A 77 GHz obstacle radar looks forward through an opening in a printed nylon housing, and the opening needs a cover that lets the beam through and keeps water out.

The housing has a flat recess for it, 1.5 mm deep: 114 mm wide at the bottom, 72 mm at the top and 70.9 mm high, with 3 mm corners. A ledge runs all round inside, 4 mm wide at the top and bottom; along the sides it widens from 2.7 mm at the bottom to 5 mm at the top. The face slopes back, at about 43 degrees to level. There is no load beyond wind, drizzle, pesticide and a wash with a hose. No metal in front of the radar, please. 60 a year.

The cover only has to pass radio waves, shed water and stand pesticide, so a flat pane of plain plastic is enough. I laser-cut it from 2 mm acrylic, which leaves clean edges and needs no tool for 60 a year. The cut also leaves stress in the edges, where solvents in pesticide can craze acrylic. So each pane is annealed before it is bonded, two hours at 80 °C and then cooled slowly, and a bonded one has to be tested with the pesticides in use.

Its outline follows the recess with about 0.4 mm less on every side, because a printed recess varies and a tight pane would crack or stand up. That makes it about 113 mm wide at the bottom, 71 mm at the top and 70 mm high, with the same 3 mm corners.

It is bonded to the ledge all round, on a strip that is about 2.4 mm wide at its narrowest, low on the sides. The adhesive seals it as well, so there are no screws: no holes to leak and no metal near the beam. In the 1.5 mm recess it stands 0.5 mm proud.

A 2 mm pane reflects part of a 77 GHz beam, and the slope changes how much. The radar's range through it has to be tested.

CAD program (CadQuery, mm):

```python
"""Radar window."""

import cadquery as cq

HOOD_FOOT = [(69, -343), (69, -318), (30, -160)]
HOOD_TOP = [(36, -285), (50, -250), (30, -205)]
HOOD_Z = (50, 64, 119)  # foot, sill, top
PANE_T = 2

SCREEN_RUN = cq.Vector(0, HOOD_TOP[0][1] - HOOD_FOOT[0][1], HOOD_Z[2] - HOOD_Z[1])


def screen_outline(inset):
    low, high = HOOD_FOOT[0][0] - 12 - inset, HOOD_TOP[0][0] - inset
    top = SCREEN_RUN.Length - 3 - inset
    return [(-low, 6 + inset), (low, 6 + inset), (high, top), (-high, top)]


pane = (
    cq.Workplane("XY")
    .polyline(screen_outline(0.4))
    .close()
    .extrude(PANE_T)
    .edges("|Z")
    .fillet(3)
)

result = pane
```
